This sleeve is one of the two pivots of a robot's wrist, and a fast shaft runs through it. z counts outward along the pivot from the wrist's seat.

- Wrist: seat at z = 0 in a 50 mm recess, a 35 mm bore 7 mm deep behind it, four M3 threads on a 42 mm circle.
- Fork: a bearing of 30 x 42 x 7 mm from z = 12 to 19, with a 0.5 mm shim behind it; a lip seal for a 35 mm shaft from 7.5 to 11.5. The wrist must come out of this bearing by hand.
- Shaft: 8 mm, up to 5,000 rpm, in bearings of 8 x 19 x 6 mm from z = −2 to 4 and 12 to 18. An 8 x 16 x 5 mm seal sits between them.

The pivots stand 60 mm apart. A side moment of 17 N m puts about 285 N on this one. Grease inside, coolant outside. 3,000 a year.

Every surface is round about one axis, so I turn the sleeve from 6061-T6 bar and drill four holes. Bare aluminium would wear under the lip seal. The part is therefore hard anodised, with the fits masked.

A 34.97 mm pilot, 5 mm long, centres it in the wrist, and a flange of 49 x 3.5 mm takes the screws. The 35 mm land for the seal follows, then a shoulder at z = 11.5 for the shim. The journal is 29.97 mm: the bearing slides on, and an O-ring in a groove under it keeps the ring from creeping. A second O-ring in the pilot closes the joint to the wrist.

Inside, two seats of 19.01 mm let the small bearings' outer rings slide, since the shaft goes in with its bearing already on it. The 16 mm bore between them holds the shaft seal. Under the journal's groove 4.3 mm of wall remains.

The model, in CadQuery:

```python
"""T sleeve."""

import cadquery as cq

LEAD = 0.5
PLAY = 0.03
O_GROOVE = {1: (0.8, 1.4), 1.5: (1.2, 2.1), 2: (1.6, 2.7)}  # an O-ring's cord: depth and width of its groove
CLEARANCE = {3: 3.4, 4: 4.5, 5: 5.5, 6: 6.6, 10: 12}


def groove(pilot, cord, z):
    """An O-ring's groove in a turned pilot or journal, with its middle at z."""
    depth, width = O_GROOVE[cord]
    return (
        cq.Workplane("XY", origin=(0, 0, z - width / 2))
        .circle((pilot + 1) / 2)
        .circle(pilot / 2 - depth)
        .extrude(width)
    )


WRIST_BEARING, WRIST_SEAL, WRIST_SHIM = (30, 42, 7), (35, 42, 4), (30.1, 33, 0.5)  # 6806; the shim is chosen to take up the wrist's end play
SHAFT_BEARING, SHAFT_SEAL = (8, 19, 6), (8, 16, 5)  # 698; here the inner rings are pressed and the outer ones slide
MITRE_BACK = 21
FORE_SEAM = 42
SLEEVE_FLANGE, SLEEVE_SEAT, SLEEVE_PILOT = (49, 3.5), 23, (35, 5)

SLEEVE_END = FORE_SEAM - SLEEVE_SEAT
SLEEVE_JOURNAL = SLEEVE_END - WRIST_BEARING[2] - WRIST_SHIM[2]
SHAFT_BEARINGS = (MITRE_BACK - SLEEVE_SEAT, SLEEVE_END - 1 - SHAFT_BEARING[2])
SHAFT_SEAT = SHAFT_BEARING[1] + 0.01

# flange, seal journal, bearing journal and pilot
sleeve = (
    cq.Workplane("XY")
    .circle(SLEEVE_FLANGE[0] / 2)
    .extrude(SLEEVE_FLANGE[1])
    .edges("%CIRCLE")
    .chamfer(0.3)
    .faces(">Z")
    .workplane()
    .circle(WRIST_SEAL[0] / 2)
    .extrude(SLEEVE_JOURNAL - SLEEVE_FLANGE[1])
    .faces(">Z")
    .edges()
    .chamfer(LEAD)
    .faces(">Z")
    .workplane()
    .circle((WRIST_BEARING[0] - PLAY) / 2)
    .extrude(SLEEVE_END - SLEEVE_JOURNAL)
    .faces("<Z")
    .workplane()
    .circle((SLEEVE_PILOT[0] - PLAY) / 2)
    .extrude(SLEEVE_PILOT[1])
)

# seal bore with a bearing seat at each end
sleeve = (
    sleeve.faces(">Z")
    .workplane()
    .hole(SHAFT_SEAL[1])
    .faces(">Z")
    .workplane()
    .hole(SHAFT_SEAT, SLEEVE_END - SHAFT_BEARINGS[1])
    .faces("<Z")
    .workplane()
    .hole(SHAFT_SEAT, SLEEVE_PILOT[1] + SHAFT_BEARINGS[0] + SHAFT_BEARING[2])
    .edges(cq.selectors.RadiusNthSelector(0))
    .edges(">Z")
    .chamfer(0.3)
    .faces("<Z or >Z")
    .edges()
    .chamfer(LEAD)
)

SLEEVE_GROOVE = groove(SLEEVE_PILOT[0], 1.5, -2.3)
SLEEVE_JOURNAL_GROOVE = groove(WRIST_BEARING[0], 1.5, SLEEVE_END - WRIST_BEARING[2] / 2)

# grooves and the flange's screw holes
result = (
    sleeve.cut(SLEEVE_GROOVE)
    .cut(SLEEVE_JOURNAL_GROOVE)
    .copyWorkplane(cq.Workplane("XY", origin=(0, 0, SLEEVE_FLANGE[1])))
    .polarArray(42 / 2, 45, 360, 4)
    .hole(CLEARANCE[3])
)
```
